- A pool cleaner has two parallel PVC tubes, 35 mm in diameter and 47 mm apart. This piece sits on the upper one and carries a large removable hoop.
- Datum: the upper tube's axis, where the tube leaves the body's socket; distances run along the tube.
- The hoop's hub is a U, open toward the lower tube. Its slot narrows from 41.7 mm at the lower end to 41.2 mm at the upper, and it occupies 8 to 24 mm along the tube. Inside, the U closes 37.5 mm above the axis; only in a 3 mm plate at its upper end does the slot close round the axis, at 20.6 mm radius, with a notch 19 mm wide for the strap. Two hooks on its legs point inward: top faces 20.3 mm below the axis, tips 17.45 mm from the centre plane, as deep as the hub.
- A strap 15 mm wide passes over the tube; its underside is 22.7 mm above the axis.
- The cleaner, full of water, may be lifted by the hoop's rim: 25 N at 158 mm, any direction.
- The tube is extruded, so allow for its tolerance. Sun and chlorine. 100,000 a year.

The rim load makes 25 N x 158 mm = 4 N m, which this short piece must pass into the tube. It is ASA, because ASA stands the sun and bonds to PVC with solvent cement. Over a bore 26.9 mm long the joint sees only about 0.08 MPa in torsion. The bore has 0.15 mm a side at its tight end and widens toward the end that goes on first.

Two rails, 39 mm long and 40.9 mm wide over their sides, fit the hub's slot with 0.2 to 0.35 mm a side and take its twist. A flange below and a ring above hold the hub lengthwise. They leave it 0.3 mm at the centre plane, but their draft makes that about 0.7 mm of play where they touch it. Under the rails runs a shelf, a little over 2 mm thick at its edges; the hooks catch it by 3 mm over their whole depth.

The flange ends in a saddle 0.4 mm clear of the lower tube. It sets the angle during cementing and stops the seat from turning.

Injection moulding suits it: two side halves form the ribs, and cores from both ends form the rest.

The part in build123d (millimetres):

```python
"""Hoop seat.

X (u) runs up along the tubes, and Z (v) from midway between them toward the upper one.
The brief's datum lies at X = 135, Z = 23.5.
"""

import functools
import math
from build123d import *

draft, least_draft = 1, 0.6
wall = 2.6
play = 0.3
tube_d = 35
tube_v = 23.5
socket_r = 20.3
rib_t = 2.6
body_socket_to = 135
hub_u = (143, 159)
seat_flange_half, seat_flange_v, seat_ring_r, seat_cheek_v = 24.5, (-14, 45), 23.5, 3
seat_gap, seat_lead_in = 0.15, 0.8  # a side, over an extruded tube
rail_half, rail_u, rail_top_v = 20.45, (147, 153), 43
saddle = [(0, tube_d / 2 - tube_v + 0.4), (8, tube_d / 2 - tube_v, 14), (16.2, seat_flange_v[0])]
slope, core_slope = math.tan(math.radians(draft)), math.tan(math.radians(least_draft))


def line_through(corners, closed=False):
    """Straight lines through the corners, with arcs at those that have a radius."""
    points, edges, ends = [Vector(*c[:2]) for c in corners], [], []
    for k, (corner, point) in enumerate(zip(corners, points)):
        if len(corner) < 3:
            ends.append((point, point))
            continue
        back, ahead = (points[k - 1] - point).normalized(), (points[(k + 1) % len(points)] - point).normalized()
        reach = corner[2] / math.tan(math.radians(back.get_angle(ahead)) / 2)
        ends.append((point + back * reach, point + ahead * reach))
    for k, (first, last) in enumerate(ends):
        if len(corners[k]) == 3:
            edges.append(Edge.make_tangent_arc(first, points[k] - first, last))
        if closed or k + 1 < len(ends):
            edges.append(Edge.make_line(last, ends[(k + 1) % len(ends)][0]))
    return Wire(edges)


def outline(corners, plane=Plane.XY):
    face = Face(line_through(corners, closed=True))
    return plane * (face if face.normal_at().Z > 0 else -face)


def both_sides(half):
    """A whole outline from the half that starts and ends on its line of symmetry."""
    return half + [(-c[0], *c[1:]) for c in half[-2:0:-1]]


def rectangle(a0, a1, b0, b1):
    return [(a0, b0), (a1, b0), (a1, b1), (a0, b1)]


def prism(face, way, start, end):
    return Solid.extrude(face.translate(Vector(way) * start), Vector(way) * (end - start))


def slab(corners, half, taper=draft):
    """A side outline (x, z), drafted both ways from the parting at y = 0."""
    near = Solid.extrude_taper(outline(corners, Plane.XZ), (0, -half, 0), taper)
    return near.fuse(near.mirror(Plane.XZ))


def rings(rows, way=1):
    """A duct along the tubes through circles (u, v, radius)."""
    return Solid.make_loft([Wire.make_circle(r, Plane((u, 0, way * v), x_dir=(0, 0, way), z_dir=(1, 0, 0))) for u, v, r in rows], ruled=True)


def rib(u, corners, thick=rib_t):
    """A drafted rib square to the tubes, with the outline (y, v)."""
    return prism(outline(corners, Plane.YZ), (1, 0, 0), u - thick, u + thick) & slab(rectangle(u - thick / 2, u + thick / 2, -70, 70), 30)


seat_to = hub_u[1] + play + rib_t


def seat_bore():
    """Widest, and with its lead-in, at the end that goes over the tube first."""
    r = tube_d / 2 + seat_gap
    wide = r + (seat_to - body_socket_to) * core_slope
    return rings([(body_socket_to, tube_v, wide + seat_lead_in), (body_socket_to + 2 * seat_lead_in, tube_v, wide), (seat_to, tube_v, r)])


@functools.cache
def make_hoop_seat():
    flange_u = hub_u[0] - rib_t / 2
    with BuildPart() as seat:
        add(rings([(body_socket_to, tube_v, socket_r), (seat_to, tube_v, socket_r)]))
        # lower flange, keyed by its saddle on the lower tube, and the ring that holds the hoop down
        low, high = seat_flange_v
        add(rib(flange_u, both_sides([*saddle, (seat_flange_half, low, 3), (seat_flange_half, high - 0.5, 15), (0, high)])))
        add(rings([(seat_to - rib_t - 1, tube_v, seat_ring_r), (seat_to, tube_v, seat_ring_r)]) & slab(rectangle(seat_to - rib_t, seat_to + 5, -10, high), 30, least_draft))
        # two long rails on which the hoop's U slides, and which take its twist
        rail = both_sides([(0, rail_top_v), (rail_half, rail_top_v - 0.4, 2), (rail_half, seat_cheek_v + 1), (0, seat_cheek_v + 1)])
        add([rib(u, rail) for u in rail_u])
        # a shelf under them, which the hoop's hooks catch over their whole depth
        start, end = hub_u[0] - 1, hub_u[1] + 2 * play
        add(slab([(start, seat_cheek_v - (hub_u[1] - start) * slope), (end, seat_cheek_v), (end, seat_cheek_v + wall + play), (start, seat_cheek_v + wall + play)], rail_half))
        add(seat_bore(), mode=Mode.SUBTRACT)
    return seat.part


result = make_hoop_seat()
```
